In the base of a robot arm, a motor pinion drives this gear, which turns the input sleeve of the main reducer. Heights are from the floor of the gear room, upwards.

- Pinion: 26 teeth, module 1.5, 20°, teeth from 2 to 18 mm, 90 mm from the gear's axis.
- Bearing 6811 (55 × 72 × 9) carries the gear from −9 to 0 mm. It is pressed on before the gear goes in.
- Input sleeve: a spigot of 89.96 mm whose end face lies at 13 mm, with six M4 threads on an 80 mm circle. Screws go in from below, past the bearing.
- A cable tube of 45 mm outside diameter passes through the centre and doesn't turn with the gear.
- Room: 182 mm across, up to 20 mm high.
- Peak torque 38 Nm, up to 680 rpm, in grease.
- 400 a year.

The centre distance settles the teeth: (26 + n) × 0.75 = 90 gives 94. They are 14 mm wide and lie 1 mm inside the pinion's at each end. Peak tooth force is 38 / 0.0705 = 540 N, or about 57 MPa of bending with a form factor of 2.2. Wear matters more, so the gear is 16MnCr5, turned, hobbed and case hardened.

The 55 mm journal ends at a 60 mm shoulder for the bearing's inner ring, which also holds the teeth 3 mm off the floor. A 48 mm bore leaves 1.5 mm round the cable tube. On top, a recess of 90 mm, 4 mm deep, centres the sleeve; journal and recess are ground in one holding so that they run true to each other.

The six screw heads sink 4.5 mm into the underside, just outside the bearing, over a 5.5 mm web. Six 14 mm holes take out about 100 g.

CAD program (FreeCAD, mm):

```python
"""Centre gear. z points up; the floor of the gear room is at z = 180."""

import math

import FreeCAD as App
import Part
from FreeCAD import Vector

CLEARANCE = {3: 3.4, 4: 4.5, 5: 5.5, 6: 6.6, 8: 9, 10: 11}
LEAD = 0.6  # lead-in chamfer of seats and spigots
UP = Vector(0, 0, 1)


def polar(centre, radius, angle):
    return centre + Vector(radius * math.cos(math.radians(angle)), radius * math.sin(math.radians(angle)), 0)


def ring(centre, circle, count, start=0):
    return [polar(centre, circle / 2, start + 360 * k / count) for k in range(count)]


CENTRE_BEARING_BORE, CENTRE_BEARING_WIDTH = 55, 9
GEAR_FLOOR_Z = 180
MODULE = 1.5
CENTRE_GEAR_TEETH = 94
BACKLASH = 0.06
CENTRE_BEARING_Z = GEAR_FLOOR_Z - CENTRE_BEARING_WIDTH


def turned(*corners):
    """The solid that a profile of (radius, z) corners sweeps about z."""
    points = [Vector(r, 0, z) for r, z in corners]
    return Part.Face(Part.makePolygon(points + points[:1])).revolve(Vector(0, 0, 0), UP, 360)


def bore(shape, spots, d, depth):
    """Holes up into a face that looks down."""
    return shape.cut([Part.makeCylinder(d / 2, depth, s, UP) for s in spots])


def spur_teeth(teeth):
    """An involute gear's face, 20 degrees, with a tooth on +x."""
    pitch_r, angle = MODULE * teeth / 2, math.radians(20)
    base_r, root_r, tip_r = pitch_r * math.cos(angle), pitch_r - 1.25 * MODULE, pitch_r + MODULE

    def involute(a):
        return math.tan(a) - a

    def half(r):
        return math.degrees((math.pi * MODULE / 2 - BACKLASH) / (2 * pitch_r) + involute(angle) - involute(math.acos(min(base_r / r, 1))))

    foot_r, step, edges = root_r + 0.3 * MODULE, 360 / teeth, []
    root_half = half(foot_r) + math.degrees(0.2 * MODULE / root_r)
    for k in range(teeth):
        def at(r, a):
            return polar(Vector(0, 0, 0), r, k * step + a)

        rise = [at(r, -half(r)) for r in (foot_r, pitch_r, tip_r)]
        fall = [at(r, half(r)) for r in (tip_r, pitch_r, foot_r)]
        edges += [
            Part.LineSegment(at(root_r, -root_half), rise[0]).toShape(),
            Part.Arc(*rise).toShape(),
            Part.LineSegment(rise[-1], fall[0]).toShape(),
            Part.Arc(*fall).toShape(),
            Part.LineSegment(fall[-1], at(root_r, root_half)).toShape(),
            Part.LineSegment(at(root_r, root_half), at(root_r, step - root_half)).toShape(),
        ]
    return Part.Face(Part.Wire(edges))


def tip_radius(teeth):
    return MODULE * (teeth + 2) / 2


GEAR_WIDTH, CENTRE_GEAR_Z, SLEEVE_D, SLEEVE_Z, SLEEVE_CIRCLE = 14, 183, 90, 193, 80  # the screws pass outside the bearing
CENTRE_GEAR_TOP = CENTRE_GEAR_Z + GEAR_WIDTH
CHAMFER = 0.3
OVER = 1  # the blank stands this far over the tips of the teeth
SEAT_R, TIP_R = CENTRE_BEARING_BORE / 2, tip_radius(CENTRE_GEAR_TEETH)
CENTRE_GEAR = [
    (SEAT_R - LEAD, CENTRE_BEARING_Z), (SEAT_R, CENTRE_BEARING_Z + LEAD),
    (SEAT_R, GEAR_FLOOR_Z), (30, GEAR_FLOOR_Z), (30, CENTRE_GEAR_Z),
    (TIP_R - CHAMFER, CENTRE_GEAR_Z), (TIP_R + OVER, CENTRE_GEAR_Z + CHAMFER + OVER),
    (TIP_R + OVER, CENTRE_GEAR_TOP - CHAMFER - OVER), (TIP_R - CHAMFER, CENTRE_GEAR_TOP),
    (SLEEVE_D / 2 + CHAMFER, CENTRE_GEAR_TOP), (SLEEVE_D / 2, CENTRE_GEAR_TOP - CHAMFER),
    (SLEEVE_D / 2, SLEEVE_Z), (24, SLEEVE_Z), (24, CENTRE_BEARING_Z),
]
CENTRE_GEAR_SCREWS, CENTRE_GEAR_WEB = ring(Vector(0, 0, CENTRE_GEAR_Z), SLEEVE_CIRCLE, 6), 5.5
LIGHTENING_HOLES, LIGHTENING_D = ring(Vector(0, 0, CENTRE_GEAR_Z), 110, 6, 30), 14

gear = turned(*CENTRE_GEAR)
gear.rotate(Vector(0, 0, 0), UP, 180 / CENTRE_GEAR_TEETH)  # the seam lies in a gap between teeth

teeth = spur_teeth(CENTRE_GEAR_TEETH).extrude(Vector(0, 0, CENTRE_GEAR_TOP - CENTRE_BEARING_Z + 2))
teeth.translate(Vector(0, 0, CENTRE_BEARING_Z - 1))
gear = gear.common(teeth)

gear = bore(gear, CENTRE_GEAR_SCREWS, 7.5, SLEEVE_Z - CENTRE_GEAR_Z - CENTRE_GEAR_WEB)
gear = bore(gear, CENTRE_GEAR_SCREWS, CLEARANCE[4], GEAR_WIDTH)
gear = bore(gear, LIGHTENING_HOLES, LIGHTENING_D, GEAR_WIDTH)

result = gear
Part.show(result)
```
